A ball bearing in the front bracket of a servo motor must be clamped from behind by its outer ring. Design the part that does this; we need 10,000 a year.

Take the bearing's rear face as datum. The outer ring's face runs from 43 to 52 mm diameter and stands 0.15 mm proud of the bracket. Nothing may touch the inner ring, 33.6 mm across, or the shaft's 31 mm collar, both of which turn. The bracket offers a locating rim with a 58.4 mm bore, a 0.4 mm radius at its foot and three gaps, 10 mm wide, at 90°, 210° and 330°. M2.5 screws come through the bracket from the front at those angles, 31 mm from the axis, and end 2.5 mm behind the datum. The winding leaves a space 72 mm across and 3 mm deep. An axial push of up to 147 N arrives here from the shaft.

The screws come from the front and there is no room for nuts, so the clamp carries the threads itself. That calls for steel: S355, 2.5 mm thick, gives M2.5 about five full turns and fits the 3 mm space with the screw ends flush.

The disc is 58 mm in diameter and drops into the 58.4 mm rim. Three lobes, 9 mm wide, lie in the gaps and bring the threaded holes to the screws without any searching. A 46 mm bore overlaps the outer ring by 3 mm all round and clears everything that turns.

Under 147 N each lobe takes 49 N. Over 8 mm, on a 9 × 2.5 mm section, that adds about 42 MPa of bending to what tightening the screws causes. The flat outline is stamped, with 0.8 mm radii where the lobes meet the disc. Drilling, tapping and zinc plating follow.

The rim sets the size of these radii. Half the plate's thickness, 1.25 mm, is too large: with the disc centred, such radii pass the corners of the gaps by only 0.06 mm, and at the rim's foot they overlap its radius by about 0.015 mm, so the disc may hang there instead of lying flat on the bearing. Radii of 0.8 mm leave 0.17 mm at the corners and 0.09 mm at the foot.

The part in CadQuery (millimetres):

```python
"""Bearing retainer."""

import math
import cadquery as cq

FACE_SCREW = 2.5
FACE_SCREW_R = 31
RETAINER_T, RETAINER_D, RETAINER_BORE, LOBE_R = 2.5, 58, 46, 4.5
LOBE_ROOT_R = 0.8  # small enough to clear the corners of the rim's gaps, down to the rim's foot


def lobes(length, width, height):
    """Three lobes that end round the face screws."""
    return (
        cq.Workplane("XY")
        .polarArray(FACE_SCREW_R - LOBE_R, 90, 360, 3)
        .slot2D(length, width)
        .extrude(height)
    )


def on_rim(edge):
    center = edge.Center()
    return abs(math.hypot(center.x, center.y) - RETAINER_D / 2) < 0.01


retainer = (
    cq.Workplane("XY")
    .circle(RETAINER_D / 2)
    .extrude(RETAINER_T)
    .union(lobes(4 * LOBE_R, 2 * LOBE_R, RETAINER_T))
    .edges("|Z")
    .filter(on_rim)
    .fillet(LOBE_ROOT_R)
)
retainer = (
    retainer.faces(">Z")
    .workplane(origin=(0, 0, 0))
    .hole(RETAINER_BORE)
    .polarArray(FACE_SCREW_R, 90, 360, 3)
    .hole(FACE_SCREW)
)

result = retainer
```
